The carrier joins everything on a printer's head to its cross rail. Origin at the nozzle's tip; x right, y rear, z up.

- Rail block: 20 high, front face at y = 25.5, centre z = 59; M3 threads 3 deep at x ±8, z ±7.5 from its centre.
- Hot end on the z axis: M12 x 1.5 neck with a 15 mm nut; its probe ring presses up at z = 70. Sink at 45 °C.
- Feeder on top at z = 87.5; M3 from below at x = ±17.5.
- GT2 belt, 10 wide, pitch line y = 16.6, z = 85, teeth rearward; standing tension 30 N, and up to 40 N of drive on top. One end is fixed, the other lies in a separate sliding jaw. The belt's other run passes behind at y = 29.4, at the same height, teeth forward.
- Air tube, 5 mm, upright at (-28, 5), removable downward.
- Circuit board, front face y = 42, screws at x = -7, z = 84.5 and 109.5.
- Steel home pin facing down at (-8, 40, 69.5).
- Head cover, seated at y = 15: M3 screw at x = 26.3, z = 63; peg, 2.5 thick and 3 long, at x = -20.5, z = 63.
- Cast arm that carries the rail: its stop at the left end of travel lies at x = -28.2 when the head is at its leftmost working place. The carrier must meet it before the rail block does.
- Cable clip, M4, at (4.5, 68, 92.3).
- Nozzle load: 10 N up, 200 N in a crash.
- 100 a year.

Nozzle stiffness decides the shape, so the core is a solid block 28 mm wide and 14 deep, directly between rail block and hot end. It grips the rail block on three faces: screws hold the front, a shoulder lies on top, and an M3 push screw in a lip below takes out the play. The screw heads bear on 3.5 mm of plastic, so M3 x 6 screws enter the block by 2.5 mm and do not bottom.

The hot end's nut lies captive above 9.5 mm of solid material. Counterbores from below reach the feeder's screws.

The belt's fixed end lies in a toothed slot 12 mm long, and a groove guides the sliding jaw. The air tube sits in a slit clamp with one cross screw. A bridge over the rail carries the home pin, the board and the cable clip.

The cable clip's arm starts on the bridge, behind the belt's returning run. It rises to z = 80.5, while the belt's lower edge lies at z = 80, so the two must stay apart in y. The arm's rounded root is centred at y = 37 and ends at y = 31.5, which leaves 1.75 mm of room to the belt's back at y = 29.75. Centred 2 mm further forward, it would reach y = 29.5 and rub on the belt.

PA12 powder printing makes the toothed slot, nut pockets and crossing bores in one piece without supports, and bears the sink's 45 °C.

The part in CadQuery (millimetres):

```python
"""Head carrier. A solid block from the X block to the hot end's shelf; it grips the X block's face and both its sides."""

import math
import cadquery as cq

UP = (0, 0, 1)
DOWN = (0, 0, -1)
FRONT = (0, -1, 0)
BACK = (0, 1, 0)
RIGHT = (1, 0, 0)
CLEAR = {2.2: 2.6, 2.9: 3.4, 3: 3.4, 4: 4.5, 5: 5.5}  # clearance holes
PILOT = {2.2: 1.7, 2.9: 2.3}  # holes for tapping screws
INSERT_D, INSERT_L, CLIP_INSERT_D, CLIP_INSERT_L = 4, 4, 5, 6  # brass heat-set inserts M3 and M4
LOOM_D = 7
CLIP_T = 1.2
CLIP_SCREW = 11.5
CLIP_BOSS = 10
DOWEL_D, DOWEL_L = 3, 8
NUT_FLATS = 5.5
NUT_H = 2.4
RAIL_9_TOP, RAIL_9_BLOCK_WIDE, RAIL_9_HOLES = 10, 20, (16, 15)  # miniature profile rail 9, long block
BELT_PITCH, BELT_W, BELT_BACK, BELT_LAND, BELT_TOOTH = 2, 10, 0.38, 0.254, 0.7  # GT2 belt; depths count from the pitch line
DRIVE_TEETH = 20
JAW_L, JAW_TRAVEL, JAW_SIDES, JAW_FLOOR, JAW_TOP, JAW_SCREW, JAW_TONGUE = 12, 4, (-2.4, 9.8), -7, 5.5, 5.3, (1, 5, 2.5)
BELT_GRIP = 2 * JAW_L + JAW_TRAVEL
SENSOR_GAP = 0.5
X_SEAT = -11.5
X_RAIL_Z = 260
X_RANGE = (-80, 90)
X_BELT_Y = -24
X_BELT_Z = 286
X_SENSOR = (40, -7, 270)
NOZZLE = (128, -47, 201)
HEAD_BACK = X_SEAT - RAIL_9_TOP - NOZZLE[1]  # from the nozzle to the X block; the head's sizes count from the nozzle's tip
HEAD_RAIL, HEAD_BELT = X_RAIL_Z - NOZZLE[2], X_BELT_Z - NOZZLE[2]
SINK_TO = 68.5
NECK_D = 12
PROBE_T = 1.5
NECK_NUT = (15, 5)
NECK_NUT_SEAT = 79.5
SHELF_W, SHELF_FRONT, SHELF_BACK, SHELF_LOW, SHELF_TOP = 46, -9, 13, 77, 87.5
COVER_WALL, COVER_LOW, COVER_EAR, COVER_SCREW = 1.6, 45, 15, (26.3, 63)
CAST_ROOM, BUFFER = 1.5, (-27.5, -21, 2.5)  # the head's room beside the arm's cast faces; its buffer at the left end of X: from, to and height
FEEDER_SCREW_X = 17.5
AIR_TUBE = (-28, 5, 96)
AIR_TUBE_D = 5
TUBE_CLAMP, TUBE_CLAMP_SIDE, TUBE_SLIT = (-34.5, AIR_TUBE[1], 55.5), 9, 1  # the middle of the screw that pinches the tube
TOOL_BOARD_AT = (-7, 42, 97)
TOOL_BOARD_HOLES = [(0, -12.5), (0, 12.5)]


def grid(pitch_x, pitch_y):
    return [(x * pitch_x / 2, y * pitch_y / 2) for x in (-1, 1) for y in (-1, 1)]


def pitch_radius(teeth):
    return teeth * BELT_PITCH / math.tau


def block(x0, x1, y0, y1, z0, z1):
    return cq.Workplane("XY", origin=(x0, y0, z0)).box(x1 - x0, y1 - y0, z1 - z0, centered=False)


def cylinders(points, way, d, length):
    """Cylinders that start at the points and run along way."""
    return cq.Workplane("XY").newObject(
        [cq.Solid.makeCylinder(d / 2, length, cq.Vector(*p), cq.Vector(*way)) for p in points]
    )


def rounded_box(x0, x1, y0, y1, z0, z1, radius, axis):
    return block(x0, x1, y0, y1, z0, z1).edges(f"|{axis}").fillet(radius)


DRIVE_R = pitch_radius(DRIVE_TEETH)
TOOTH = ((-0.55, 0), (-0.3, 1), (0.3, 1), (0.55, 0))  # along the belt, and depth in tooth heights


def belt_slot(z, length, height):
    """The toothed slot that grips a belt's ends; the pitch line is the x axis, and the teeth point along y."""
    teeth = [(s + along * 1.2, BELT_LAND + 0.1 + depth * BELT_TOOTH) for s in range(-length // 2 | 1, length // 2 + 2, BELT_PITCH) for along, depth in TOOTH]
    corners = [(teeth[0][0] - 2, -BELT_BACK), (teeth[-1][0], -BELT_BACK), *teeth[::-1], (teeth[0][0] - 2, BELT_LAND + 0.1)]
    return cq.Workplane("XY").workplane(offset=z).polyline(corners).close().extrude(height)


JAW_END = BELT_GRIP / 2
JAW_PLAY = 0.3
HEAD_CLAMP = (0, X_BELT_Y - DRIVE_R - NOZZLE[1], HEAD_BELT)


def grip(start, end):
    """A block with the toothed slot and the way for the draw screw."""
    return (
        block(start, end, *JAW_SIDES, JAW_FLOOR, JAW_TOP)
        .cut(belt_slot(-BELT_W / 2 - 0.2, BELT_GRIP, BELT_W + 1))
        .cut(cylinders([(start, JAW_SCREW, 0)], RIGHT, CLEAR[3], end - start))
    )


def belt_clamp(body, place):
    """Adds the fixed clamp to the piece, and clears the jaw's way and the groove for its tongue."""
    room = block(-JAW_END, JAW_END + 1, JAW_SIDES[0], JAW_SIDES[1] + JAW_PLAY, JAW_FLOOR, JAW_TOP).union(
        block(-JAW_TRAVEL / 2, JAW_END + 1, JAW_TONGUE[0] - JAW_PLAY, JAW_TONGUE[1] + JAW_PLAY, JAW_FLOOR - JAW_TONGUE[2] - JAW_PLAY, JAW_FLOOR)
    )
    return body.cut(room.translate(place)).union(grip(-JAW_END, -JAW_TRAVEL / 2).translate(place))


CARRIER_SEAT, CARRIER_BOSS, FEEDER_SEAT = HEAD_BACK - 3.5, SINK_TO + PROBE_T, SHELF_TOP - 5
CARRIER_SCREWS = [(u, CARRIER_SEAT, HEAD_RAIL + v) for u, v in grid(*RAIL_9_HOLES)]
CARRIER_FRONT, CARRIER_LOW, LIP_LOW, LIP_BACK = 11.5, COVER_LOW + COVER_WALL + 0.4, 42, HEAD_BACK + 8.5
PUSH_SCREW = (6, HEAD_BACK + 4, HEAD_RAIL - RAIL_9_BLOCK_WIDE / 2)  # its tip presses the X block up against the carrier's shoulder
COVER_INSERT, COVER_PEG = (COVER_SCREW[0], COVER_EAR, COVER_SCREW[1]), (-20.5, COVER_EAR, COVER_SCREW[1])  # one screw, clear of the air tube, and a peg
FEEDER_SCREWS = [(side * FEEDER_SCREW_X, 0, FEEDER_SEAT) for side in (-1, 1)]
TOOL_BOARD_POSTS = [(TOOL_BOARD_AT[0] + u, TOOL_BOARD_AT[1], TOOL_BOARD_AT[2] + v) for u, v in TOOL_BOARD_HOLES]
HEAD_CLIP = (TOOL_BOARD_AT[0] + CLIP_SCREW, TOOL_BOARD_AT[1] + 26, TOOL_BOARD_AT[2] - LOOM_D / 2 - CLIP_T)  # in line with the loom's plug
HEAD_PIN = tuple(s - n - shift for s, n, shift in zip(X_SENSOR, NOZZLE, (X_RANGE[0], 0, -SENSOR_GAP)))  # the steel pin that the X sensor finds


def nut_pocket(point, way, flats, deep):
    corners_d = (flats + 0.3) / math.cos(math.pi / 6)
    return cq.Workplane(cq.Plane(point, RIGHT, way)).polygon(6, corners_d).extrude(deep)


half, post_y, (clip_x, clip_y, _) = JAW_END, TOOL_BOARD_AT[1] - 2, HEAD_CLIP
(pinch_x, pinch_y, pinch_z), jaw, lip_top = TUBE_CLAMP, TUBE_CLAMP_SIDE / 2, PUSH_SCREW[2] - 0.5
ear_low, ear_top = COVER_SCREW[1] - 4.5, COVER_SCREW[1] + 4.5

carrier = (
    rounded_box(-half, half, CARRIER_FRONT, HEAD_BACK, CARRIER_LOW, SHELF_LOW, 1, "Y")
    .union(rounded_box(-half, half, COVER_EAR + 1, LIP_BACK, LIP_LOW, lip_top, 1, "Y"))
    .union(block(-half, half, HEAD_BACK - 1, LIP_BACK - 1, HEAD_RAIL + RAIL_9_BLOCK_WIDE / 2, SHELF_LOW))  # shoulder
    .union(rounded_box(-COVER_SCREW[0] - 4, COVER_SCREW[0] + 4, COVER_EAR, HEAD_BACK, ear_low, ear_top, 2, "Y"))
    .cut(block(-COVER_SCREW[0] - 4, BUFFER[0], HEAD_BACK - CAST_ROOM, HEAD_BACK, ear_low, ear_top))
    .union(block(*BUFFER[:2], HEAD_BACK, HEAD_BACK + BUFFER[2], ear_low, ear_top))  # it meets the X rail's milled stop
    .union(rounded_box(-SHELF_W / 2, SHELF_W / 2, SHELF_FRONT, SHELF_BACK, SHELF_LOW, SHELF_TOP, 2.5, "Z"))
    .union(block(-half, half, SHELF_FRONT, HEAD_BACK, CARRIER_BOSS, SHELF_LOW + 1))
)

# clamp of the air tube
carrier = (
    carrier.union(rounded_box(pinch_x - 3.5, AIR_TUBE[0] + jaw, pinch_y - jaw, pinch_y + jaw, pinch_z - jaw, pinch_z + jaw, 1.5, "Z"))
    .union(block(AIR_TUBE[0] - 2, AIR_TUBE[0] + jaw, pinch_y, COVER_EAR + 5, pinch_z - jaw, pinch_z + jaw))
    .cut(cylinders([(*AIR_TUBE[:2], pinch_z - jaw)], UP, AIR_TUBE_D + 0.1, TUBE_CLAMP_SIDE))
    .cut(block(pinch_x - 4, AIR_TUBE[0], pinch_y - TUBE_SLIT / 2, pinch_y + TUBE_SLIT / 2, pinch_z - jaw, pinch_z + jaw))
    .cut(cylinders([(pinch_x, pinch_y - jaw, pinch_z)], BACK, CLEAR[3], TUBE_CLAMP_SIDE))
)

# arm for the loom's clip; its root stays clear of the belt's returning run
root_x, root_y = clip_x - 2, post_y - 3
arm_d = CLIP_BOSS + 1
arm = (
    cq.Workplane("XY", origin=(0, 0, SHELF_LOW - 1))
    .center((root_x + clip_x) / 2, (root_y + clip_y) / 2)
    .slot2D(
        math.hypot(clip_x - root_x, clip_y - root_y) + arm_d,
        arm_d,
        math.degrees(math.atan2(clip_y - root_y, clip_x - root_x)),
    )
    .extrude(4.5)
)

carrier = (
    carrier.union(block(-half, -JAW_TRAVEL / 2, SHELF_BACK - 0.2, HEAD_CLAMP[1], SHELF_LOW, SHELF_TOP))  # backs the belt's clamp
    .union(rounded_box(-28, 8, HEAD_BACK - 3, post_y, CARRIER_BOSS + 1, SHELF_LOW + 2, 2, "Z"))  # bridge over the rail
    .union(cylinders([HEAD_PIN], UP, 7, DOWEL_L + 1))
    .union(rounded_box(TOOL_BOARD_AT[0] - 5, TOOL_BOARD_AT[0] + 5, post_y - 4, post_y, SHELF_LOW - 3, TOOL_BOARD_POSTS[1][2] + 4, 2, "Y"))
    .union(arm)
    .union(cylinders([HEAD_CLIP], DOWN, CLIP_BOSS, HEAD_CLIP[2] - SHELF_LOW))
    .cut(cylinders([HEAD_CLIP], DOWN, CLIP_INSERT_D, CLIP_INSERT_L + 2))
    .union(cylinders(TOOL_BOARD_POSTS, FRONT, 5.5, 2))
    .cut(cylinders(TOOL_BOARD_POSTS, FRONT, PILOT[2.2], 6))
    .cut(cylinders([HEAD_PIN], UP, DOWEL_D + 0.1, DOWEL_L))
)
carrier = belt_clamp(carrier, HEAD_CLAMP)
carrier = (
    carrier.cut(cylinders(CARRIER_SCREWS, BACK, CLEAR[3], 4))
    .cut(cylinders(CARRIER_SCREWS, FRONT, 6.1, CARRIER_SEAT - CARRIER_FRONT))
    .cut(cylinders([(*PUSH_SCREW[:2], lip_top)], DOWN, CLEAR[3], lip_top - LIP_LOW))
    .cut(nut_pocket((*PUSH_SCREW[:2], lip_top), DOWN, NUT_FLATS, NUT_H))
    .cut(cylinders([COVER_INSERT], BACK, INSERT_D, INSERT_L + 2))
    .cut(cylinders([COVER_PEG], BACK, 2.8, 4))
    .cut(cylinders(FEEDER_SCREWS, UP, CLEAR[3], 6))
    .cut(cylinders(FEEDER_SCREWS, DOWN, 6.1, FEEDER_SEAT - SHELF_LOW))
    .cut(cylinders([(0, 0, CARRIER_BOSS)], UP, NECK_D + 0.3, SHELF_TOP - CARRIER_BOSS))
    .cut(nut_pocket((0, 0, NECK_NUT_SEAT), UP, NECK_NUT[0], SHELF_TOP - NECK_NUT_SEAT))
)

result = carrier
```
